A square cap closes the front of a welding arm's wrist and holds the tool bearing in place. Behind it is a greased bevel gear. This part seals the joint between cap and wrist.

- Both faces are flat and about 103 mm square, with corners of 12 mm radius.
- The cap's round spigot, 96 mm across, passes through the joint on its centre.
- Four M4 screws pass through on an 84 mm square.
- The spigot bottoms on the bearing, and the faces then stand 0.8 mm apart. The seal must not hold the cap off the bearing.
- Grease inside; dust, spatter and wiping outside.
- The edge must not stand out where it can be caught.
- One for each arm, 500 a year.

The gap is fixed by metal, so the rubber's thickness alone sets the squeeze. A 1 mm sheet in a 0.8 mm gap is pressed by 20%, which seals.

The sheet is cork-rubber with an NBR binder, 1 mm thick. Solid NBR would stand the grease, but in this shape it would miss two needs. Rubber gives way sideways and hardly shrinks. The piece holds 2980 mm³, and the gap under the cap, round the spigot and the screws, has room for only 2560. The other 420 mm³ would bulge out, on average 1.3 mm past the cap's edge, or they would hold the cap off the bearing. The cork in cork-rubber does shrink, and the sheet stands the grease too. Such sheet typically gives by 20% at about 2.8 MPa, which is 8 kN on this area. Four M4 screws of class 8.8 pull about 16 kN, so the cap reaches the bearing.

A round spigot in a square face leaves little room at the middle of each side. With a 102 mm outline and a 96 mm hole, 3 mm of rubber remain there. A wider band would need a smaller hole, and the spigot would tear it. The outline stays half a millimetre inside the cap on every side, so with cork-rubber no edge stands out.

The corners have plenty of room. There the four 4.5 mm screw holes lie about 9 mm from the large hole. The piece is cut in one stroke on a steel-rule die, and goes on over the spigot, which centres it.

The model, in build123d:

```python
"""Nose gasket."""

import math
from typing import NamedTuple
from build123d import *

NOSE = 104
NOSE_R = 12
CAP_SCREWS = 84
GASKET = 1  # cork-rubber with an NBR binder; solid rubber would bulge out of the 0.8 gap


def sin(a):
    return math.sin(math.radians(a))


def cos(a):
    return math.cos(math.radians(a))


def polar(r, a, about=(0, 0)):
    return about[0] + r * cos(a), about[1] + r * sin(a)


def corners(w, h, about=(0, 0)):
    return [(about[0] + i * w / 2, about[1] + j * h / 2) for i, j in ((1, -1), (1, 1), (-1, 1), (-1, -1))]


def oblong(w, h, r, about=(0, 0)):
    return [(u, v, r) for u, v in corners(w - 2 * r, h - 2 * r, about)]


def around(circles, inset=0):
    """The outline that wraps circles (u, v, r), anticlockwise; a negative r is a hollow curve, 0 a corner."""
    circles = [(u, v, r - inset) for u, v, r in circles]
    if len(circles) == 1:
        return Wire.make_circle(circles[0][2], Plane((*circles[0][:2], 0)))
    runs = []
    for (u0, v0, r0), (u1, v1, r1) in zip(circles, circles[1:] + circles[:1]):
        out = math.degrees(math.atan2(v1 - v0, u1 - u0) - math.acos((r0 - r1) / math.hypot(u1 - u0, v1 - v0)))
        runs.append((polar(r0, out, (u0, v0)), polar(r1, out, (u1, v1)), out))
    edges = []
    for (u, v, r), (_, arrive, a), (leave, end, b) in zip(circles, runs[-1:] + runs, runs):
        if r:
            sweep = (b - a) % 360 if r > 0 else -((a - b) % 360)
            edges.append(Edge.make_three_point_arc(arrive, polar(r, a + sweep / 2, (u, v)), leave))
        edges.append(Edge.make_line(leave, end))
    return Wire(edges)


def sketch(plane, circles, inset=0):
    return plane * Face(around(circles, inset))


def machine(*features):
    """Cuts the features out of the part being built."""
    add([cutter for feature in features for cutter in feature.cutters()], mode=Mode.SUBTRACT, clean=False)


CAP_SPOTS = corners(CAP_SCREWS, CAP_SCREWS)


class Blank(NamedTuple):
    """A flat piece on z = 0: its outline, the windows cut with it, and the holes drilled afterwards."""
    thickness: float
    outline: list
    windows: list
    drilled: tuple = ()


def holes(spots, d):
    return [[(u, v, d / 2)] for u, v in spots]


NOSE_GASKET = Blank(GASKET, oblong(NOSE - 2, NOSE - 2, NOSE_R), [*holes(CAP_SPOTS, 4.5), *holes([(0, 0)], 96)])
blank = NOSE_GASKET

with BuildPart() as plate:
    with BuildSketch():
        add(sketch(Plane.XY, blank.outline))
        add([sketch(Plane.XY, window) for window in blank.windows], mode=Mode.SUBTRACT)
    extrude(amount=blank.thickness)
    if blank.drilled:
        machine(*blank.drilled)

result = plate.part
```
